One part, used at both ends of a stepper motor's stator, keeps the end turns off the iron and guides the wires; 40,000 a year. From the stator's end face and axis: eight poles 9 wide stand 45° apart, with shoes' backs 28 out. Slots between them, lined with film standing 1.5 proud, have 4 wide notches in their floors, 37.5 to 38.4 out; the film's back lies 36 out. Coils build up 4 over each pole, from 28.3 to 35.9 out. Crossover wires run between poles. The cap's hub reaches 26 out; the cap leaves 39.4 of radius and 13.7 of height. At the top, above one pole, eight 1.8 leads leave four abreast in two rows, centred 9.5 up, through a cap notch 11 wide. A rubber grommet starts 38.5 out, except for a tongue that holds the leads in: 7.7 wide and from 11.2 to 13.1 up, it reaches in to 37.1. A 2.5 wide cable tie with a 4.7 wide head grips the leads, which may be pulled with 80 N. Winding heat reaches 130 °C. All sizes in mm.

Wire tension, heat and the pull on the leads suggest glass-filled nylon, and the many small features suit a moulding. I choose PA6-GF30 in a two-plate mould, with 0.5° draft on the walls.

A 2.5 mm plate covers yoke and poles; its windows take the liners' ends. Eight plugs, 3.9 mm wide and 3 mm long, key it in the slot notches. The seats over the poles are rounded to 1 mm to spare the enamel. Petals 5 mm high keep the end turns out of the bore. Behind each slot a post, its top 13 mm from the iron, carries the crossovers.

The fork is 15 mm wide, so it spans the cap's 11 mm notch and a pull presses it against the wall through the grommet's lip. Its 7.2 mm gap takes four leads abreast from 7.7 mm up. A raised pad supports the strap, because the tie's head is wider. One mould serves both ends, so the other end's fork stays idle.

CAD program (build123d, mm):

```python
"""Insulator. Stands on the stack's end face, z = 0, with a plug in each slot and the liners' ends in its windows"""

import math
from build123d import *

FRAME = 85
FRONT_L = 21.5
STACK_L = 92  # gauged under pressure, and brought within half a sheet by the count
STACK_END = FRONT_L + STACK_L
DRAFT_IN = 2
LEAD_IN = 0.5
EDGE_BREAK = 0.3
POLES = 8
POLE_W = 9
SHOE_BACK = 28  # from the axis to the back of a pole shoe
SLOT_CORNER_R = 1.5
KEY_NOTCH_W, KEY_NOTCH_R = 4, 38.4  # in each slot's floor, for the insulators' plugs
SLOT_MOUTH = 2.7  # lets the winding nozzle in
FILM_T = 0.25  # polyester
LINER_PLAY = 0.02  # filled by the varnish
LINER_BACK = 36  # from the axis to the liner's flat back
BOBBIN_INSET = LINER_PLAY + FILM_T  # the wire lies on the film
PLUG_PLAY, PLUG_L = 0.1, 3  # a plug stands behind each liner, in the notch of the slot's floor
INSULATOR_D = 77
INSULATOR_PLATE = 2.5
INSULATOR_H, INSULATOR_WALL = 6.5, 1.2
PETAL_T, PETAL_W, PETAL_TOP, PETAL_H = 1.2, 18, 10, 5
LEDGE, ROOT_R = 0.4, 0.3  # the petals stand back from the windows, on rounded roots like the wall
POST_W, POST_T, POST_H = 5, 1.6, 13  # a wire post on the wall behind each slot
FORK_W, FORK_T = 15, 1.4  # as high as the posts; it stands across the cap's notch and takes the pull on the leads
WIRE_BEND_R = 1  # at the edges of a pole's end, to spare the enamel
MOULD_DRAFT = 0.5
WIRE_D = 0.76  # 0.71 copper with its enamel
LAYERS, FIRST_WIRES, LAST_WIRES = 6, 10, 9  # 2 x 28 turns
LAYER_PITCH = 0.65
COIL_BUILD = WIRE_D + (LAYERS - 1) * LAYER_PITCH
COIL_START, BOBBIN_SIDE = SHOE_BACK + BOBBIN_INSET, POLE_W / 2 + BOBBIN_INSET
LEAD_D = 1.8  # UL3266, AWG 20, for 125 C
LEAD_GRIP = 0.1  # tie and grommet press so far into the leads
EXIT_DEPTH = STACK_END + 9.5
EXIT_R = LEAD_D / 2 - LEAD_GRIP
STRAP_W = 2.5
STRAP_HEAD = (3.6, 4.7, 5)
FORK_FACE = INSULATOR_D / 2 - FORK_T  # from the axis to the face on which the tie's head bears
FORK_PAD = (STRAP_HEAD[1] - STRAP_W) / 2  # the strap bears on a pad, since the head is wider
PAD_FROM, PAD_TO = -3, 4.7  # across the fork
FORK_GAP, FORK_FLOOR = 4 * LEAD_D, EXIT_DEPTH - STACK_END - LEAD_D
HALF_POLE = 180 / POLES


def slope(degrees):
    return math.tan(math.radians(degrees))


def slots(floor, inset=0.0):
    """The eight winding slots inside that floor, drawn in from poles and shoes by inset."""
    with BuildSketch() as slot:
        add(floor)
        RegularPolygon(SHOE_BACK + inset, POLES, major_radius=False, rotation=HALF_POLE, mode=Mode.SUBTRACT)
        with PolarLocations(0, POLES // 2, angular_range=180):
            Rectangle(FRAME, POLE_W + 2 * inset, mode=Mode.SUBTRACT)
        apex = (SHOE_BACK + inset) / math.cos(math.radians(HALF_POLE))
        fillet(slot.vertices().filter_by(lambda v: abs(math.hypot(v.X, v.Y) - apex) > 0.01), SLOT_CORNER_R - inset)
    return slot.sketch


def windows(inset=0.0):
    """The slots as the liners shape them, with a flat back."""
    with BuildSketch() as backs:
        RegularPolygon(LINER_BACK - inset, POLES, major_radius=False)
    return slots(backs.sketch, inset)


def slot_mouths():
    with BuildSketch() as mouths:
        with PolarLocations(SHOE_BACK, POLES, HALF_POLE):
            Rectangle(10, SLOT_MOUTH)
    return mouths.sketch


def coil_section():
    """Across one side of a coil: x along the pole, y away from it."""
    top = COIL_BUILD - WIRE_D / 4
    with BuildSketch() as section:
        Polygon((0, 0), (FIRST_WIRES * WIRE_D, 0), (FIRST_WIRES * WIRE_D, 2 * WIRE_D), ((LAST_WIRES - 0.5) * WIRE_D, top), (0, top), align=None)
        fillet(section.vertices().group_by(Axis.Y)[0], SLOT_CORNER_R - BOBBIN_INSET)
        with Locations(*[((k + 0.5) * WIRE_D, COIL_BUILD - WIRE_D / 2) for k in range(LAST_WIRES)]):
            Circle(WIRE_D / 2 - 0.01)
    return section.sketch


def end_turn(end):
    """A coil's way round the first pole's end, which lies at z = end."""
    side, top = BOBBIN_SIDE - WIRE_BEND_R, end - WIRE_BEND_R
    with BuildPart() as turn:
        with BuildSketch(Plane((COIL_START, BOBBIN_SIDE, top), (1, 0, 0), (0, 0, 1))):  # round the corner
            add(coil_section())
        revolve(axis=Axis((0, side, top), (1, 0, 0)), revolution_arc=90)
        with BuildSketch(Plane((COIL_START, side, end), (1, 0, 0), (0, -1, 0))):  # across the pole's end
            add(coil_section())
        extrude(amount=side)
        mirror(about=Plane.XZ)
    return turn.part


def lead_fork():
    """The part of an insulator in which the leads lie side by side, with the cable tie bearing on its inner face."""
    flare = (POST_H - LEAD_IN - FORK_FLOOR) * slope(DRAFT_IN)
    with BuildPart() as fork:
        with BuildSketch():
            with Locations((0, FORK_FACE + FORK_T / 2)):
                RectangleRounded(FORK_W, FORK_T, ROOT_R)
            with Locations((PAD_FROM, FORK_FACE - FORK_PAD)):
                Rectangle(PAD_TO - PAD_FROM, FORK_PAD + FORK_T / 2, align=Align.MIN)
        extrude(amount=POST_H, taper=MOULD_DRAFT)
        with BuildSketch(Plane.XZ) as gap:
            flank = [(FORK_GAP / 2, FORK_FLOOR), (FORK_GAP / 2 + flare, POST_H - LEAD_IN), (FORK_GAP / 2 + flare + EDGE_BREAK, POST_H)]
            Polygon(*flank, *[(-x, z) for x, z in reversed(flank)], align=None)
            fillet(gap.vertices().group_by(Axis.Y)[0], EXIT_R)
        extrude(amount=-FRAME, mode=Mode.SUBTRACT)
    return fork.part


petal, rim = SHOE_BACK - LEDGE - PETAL_T / 2, INSULATOR_D / 2
with BuildPart() as insulator:
    with BuildSketch():  # plugs
        with PolarLocations(LINER_BACK, POLES, HALF_POLE):
            RectangleRounded(KEY_NOTCH_R - PLUG_PLAY - LINER_BACK, KEY_NOTCH_W - PLUG_PLAY, LEAD_IN, align=(Align.MIN, Align.CENTER))
    extrude(amount=-PLUG_L)
    chamfer(insulator.faces().group_by(Axis.Z)[0].edges(), EDGE_BREAK)
    with BuildSketch():  # plate over yoke and poles
        Circle(rim)
        RegularPolygon(petal - PETAL_T / 2, POLES, major_radius=False, rotation=HALF_POLE, mode=Mode.SUBTRACT)
    extrude(amount=INSULATOR_PLATE)
    lean = (INSULATOR_H - INSULATOR_PLATE) * slope(MOULD_DRAFT)
    with BuildSketch(Plane.XZ):  # outer wall
        Polygon((rim - INSULATOR_WALL, INSULATOR_PLATE), (rim, INSULATOR_PLATE), (rim - lean, INSULATOR_H), (rim - INSULATOR_WALL + lean, INSULATOR_H), align=None)
    revolve(axis=Axis.Z)
    lean = PETAL_H * slope(MOULD_DRAFT)
    with PolarLocations(petal, POLES):  # petals keep the end turns out of the bore
        with Locations(Location((0, 0, INSULATOR_PLATE + PETAL_H / 2), (90, 0, 0))):
            Wedge(PETAL_T, PETAL_H, PETAL_W, lean, (PETAL_W - PETAL_TOP) / 2, PETAL_T - lean, (PETAL_W + PETAL_TOP) / 2)
    floor = insulator.faces().filter_by_position(Axis.Z, INSULATOR_PLATE - 0.01, INSULATOR_PLATE + 0.01)[0]
    fillet(floor.edges().filter_by(lambda edge: edge.length > PETAL_TOP), ROOT_R)
    with BuildSketch(Plane.XY.offset(INSULATOR_PLATE)):  # wire posts
        with PolarLocations(LINER_BACK + POST_T / 2, POLES, HALF_POLE):
            RectangleRounded(POST_T, POST_W, LEAD_IN)
    extrude(amount=POST_H - INSULATOR_PLATE, taper=MOULD_DRAFT)
    crown = insulator.faces().filter_by_position(Axis.Z, INSULATOR_H - 0.01, INSULATOR_H + 0.01).filter_by(Axis.Z)
    fillet(crown.edges().filter_by(lambda edge: edge.geom_type != GeomType.CIRCLE or edge.radius < POST_T), ROOT_R)  # the posts' roots
    add(lead_fork())
    with BuildSketch():  # windows for liners and wire
        add(windows())
        add(slot_mouths())
    extrude(amount=INSULATOR_H, mode=Mode.SUBTRACT)
    with PolarLocations(0, POLES):  # rounded seats for the end turns
        add(end_turn(INSULATOR_PLATE), mode=Mode.SUBTRACT)

result = insulator.part
```
